Clips hold a corrugated air tube down along the back of a glove finger, and each clip needs a seat on the cloth. Taking heights from the top of the cloth, a 1 mm webbing strip lies there first and must be sewn down together with the seat. The clip is rigid, 7 mm long and 13.6 mm wide. It comes down from above, rests at 3 mm, and has a groove 0.7 mm deep in each side from 4.3 mm up. It is open below by 9.3 mm, and the tube in it reaches down to 5 mm. The tube's folds begin right at both ends of the clip, 17 mm in diameter about an axis at 10 mm. In a tight curl under pressure the tube lifts the clip with up to 13 N; vacuum presses it down. Yearly need: 540,000.

With half a million a year, the seat should come finished from a simple mould and need no screw or pin. I mould it in TPU of 95 Shore A, whose 1.5 mm cheeks spread as the clip goes in.

Two catches, 6 mm long, reach 0.6 mm into the clip's grooves. Under 13 N they bear at 13 / (2 × 6 × 0.6) = 1.8 MPa, and the clip is also bonded to floor and cheeks. A rib 6 mm wide rises between the clip's legs to within 0.05 mm of the tube and shuts it in, so vacuum cannot draw it down out of the clip.

The folds hang lower than the top of the floor, so both ends are cut open over 12 mm. Only low corners remain to locate the clip lengthwise. Cheeks that ran on past the clip at full height would have their inner top edges √(6.9² + 4.2²) = 8.1 mm from the tube's axis, 0.4 mm inside the folds' radius of 8.5 mm. The first fold would rub there as the finger straightens, so both ends are cut away above 3.8 mm over the full width. The inner top edges of the low corners then lie √(6² + 6.2²) = 8.6 mm from the axis, 0.1 mm clear of the folds; corners 4 mm high would just touch them. Four 1.3 mm holes take a box stitch through strip and cloth, with the cross threads sunk 0.5 mm under the clip.

The part in CadQuery (millimetres):

```python
"""Foot. A cradle that is box-stitched through the strip and the cloth. Its clip snaps under two catches, and is bonded to floor and cheeks."""

import cadquery as cq

AIR_Z = 10  # axis above the cloth
LAND_D = 10
CLIP_L = 7
CLIP_W = 13.6
CLIP_PLAY = 0.1
FOOT_W, FOOT_FLOOR, FOOT_TOP, FOOT_END, FOOT_PLAY = 16.8, 3, 5.8, 1.2, 0.1
FOOT_RETURN_Y, FOOT_RETURN_TOP = 6, 3.8  # the low corners that locate the clip stay clear of the folds
REST = (2, 6)  # the rib of a foot that shuts the tube into its clip
CATCH_Z, CATCH, CATCH_END = 4.3, 0.6, 0.5
STITCH_D, STITCH_END, STITCH_W, THREAD_GROOVE = 1.3, 1.6, 7, (1.6, 0.5)
STRIP_T = 1

cheek = CLIP_W / 2 + FOOT_PLAY
stitches = (CLIP_L - 2 * STITCH_END, STITCH_W)
upright = (True, True, False)

outline = cq.Sketch().rect(CLIP_L + 2 * FOOT_END, FOOT_W).vertices().fillet(1)
foot = (
    cq.Workplane("XY", origin=(0, 0, STRIP_T))
    .placeSketch(outline)
    .extrude(FOOT_TOP - STRIP_T, taper=1)
    .faces(">Z")
    .edges()
    .chamfer(0.4)
)
seat = cq.Workplane("XY", origin=(0, 0, FOOT_FLOOR)).box(CLIP_L + 2 * FOOT_PLAY, 2 * cheek, FOOT_TOP, centered=upright)
foot = foot.cut(seat)

# room for the first fold of a bellows
end_x = CLIP_L / 2 + FOOT_PLAY + FOOT_END
for x in (-end_x, end_x):
    foot = foot.cut(cq.Workplane("XY", origin=(x, 0, 0)).box(2 * FOOT_END, 2 * FOOT_RETURN_Y, 2 * FOOT_TOP))
    foot = foot.cut(
        cq.Workplane("XY", origin=(x, 0, FOOT_RETURN_TOP)).box(2 * FOOT_END, FOOT_W, FOOT_TOP, centered=upright)
    )  # the cheeks too, or the fold rubs on them

barb_y = CLIP_W / 2 - CATCH
catch = (
    cq.Workplane("YZ")
    .polyline([(barb_y, CATCH_Z + FOOT_PLAY), (cheek, CATCH_Z + FOOT_PLAY), (cheek, FOOT_TOP), (barb_y, CATCH_Z + 0.5)])
    .close()
    .extrude(CLIP_L / 2 - CATCH_END, both=True)
)
foot = foot.union(catch).union(catch.mirror("XZ"))

foot = (
    foot.copyWorkplane(cq.Workplane("XY", origin=(0, 0, FOOT_FLOOR)))
    # the thread lies sunk under the clip
    .rarray(stitches[0], 1, 2, 1)
    .slot2D(STITCH_W + THREAD_GROOVE[0], THREAD_GROOVE[0], 90)
    .cutBlind(-THREAD_GROOVE[1])
    .rarray(*stitches, 2, 2)
    .hole(STITCH_D)
)

rest = (
    cq.Workplane("XY", origin=(0, 0, FOOT_FLOOR))
    .placeSketch(cq.Sketch().rect(*REST).vertices().fillet(0.5))
    .extrude(AIR_Z - LAND_D / 2 - CLIP_PLAY / 2 - FOOT_FLOOR, taper=1)
)
foot = foot.union(rest)

result = foot
```
